When a jewellery box's lid reaches 95 degrees, give or take one, this link between lid and body must stop it. Take the hinge axis as datum. A fixed 4 mm guide pin lies 61.35 mm forward and 6 below; a 5 mm stud on the lid, with 1.8 mm between washer and flange, lies 28 forward and 10 above when shut, and turns with the lid. The link may not stop the lid from shutting fully. It lives in a pocket 3 mm deep and 22 wide, centred on the guide pin and sloping 26 degrees down to the front, where a wall stands 112.8 mm forward of the axis. One link may have to take the whole pull of a 20 N push on the lid's edge, 121 mm from the axis. Each box has two, so 3,000 a year.

From stud to guide pin is 37.0 mm with the lid shut and 80.8 mm at 95 degrees. A flat arm with a slot covers both: it turns on the stud and slides over the pin, and the slot's far end is the stop. The near end has 2 mm to spare, so the arm never holds the lid off its rim.

At the stop, the arm's line passes 19.6 mm from the hinge axis, and the pull is 20 × 121 / 19.6 = 123 N. I use brass C260, 1.5 mm thick, which leaves 0.3 mm of play on the stud. The arm is 10 mm wide. Beside the 5.3 mm pivot hole, its weakest section, the stress is 123 / (2 × 2.35 × 1.5) = 17 N/mm².

The slot is 4.3 mm wide. Its play and the pivot's let the lid go less than half a degree past 95. Shut, the round end stops about 7 mm short of the front wall. The arm is laser-cut, tumbled and polished so that it slides.

CAD program (CadQuery, mm):

```python
"""Stay, lying flat: the origin is the stud's centre at mid-thickness, not the hinge axis, and the slot runs along +X."""

import math

import cadquery as cq

DEPTH = 119
SHEET = 0.8
KNUCKLE_R = 1.05
AXIS_OUT = SHEET + KNUCKLE_R
OPEN = 95
STAY_W, STAY_T, STAY_PLAY, SLOT_SPARE = 10, 1.5, 0.3, 2
PIVOT, GUIDE = cq.Vector(0, 28, 10), cq.Vector(0, DEPTH / 2 + AXIS_OUT, -6)  # from the hinge axis
STUD_D = 5
GUIDE_D = 4
COS, SIN = math.cos(math.radians(OPEN)), math.sin(math.radians(OPEN))
PIVOT_OPEN = cq.Vector(0, PIVOT.y * COS - PIVOT.z * SIN, PIVOT.y * SIN + PIVOT.z * COS)
STAY_SHUT, STAY_OPEN = GUIDE - PIVOT, GUIDE - PIVOT_OPEN

near, far = STAY_SHUT.Length - SLOT_SPARE, STAY_OPEN.Length - STAY_PLAY / 2

result = (
    cq.Workplane("XY")
    .pushPoints([(far / 2, 0)])
    .slot2D(far + STAY_W, STAY_W)
    .pushPoints([(0, 0)])
    .circle((STUD_D + STAY_PLAY) / 2)
    .pushPoints([((near + far) / 2, 0)])
    .slot2D(far - near + GUIDE_D + STAY_PLAY, GUIDE_D + STAY_PLAY)
    .extrude(STAY_T / 2, both=True)
)
```
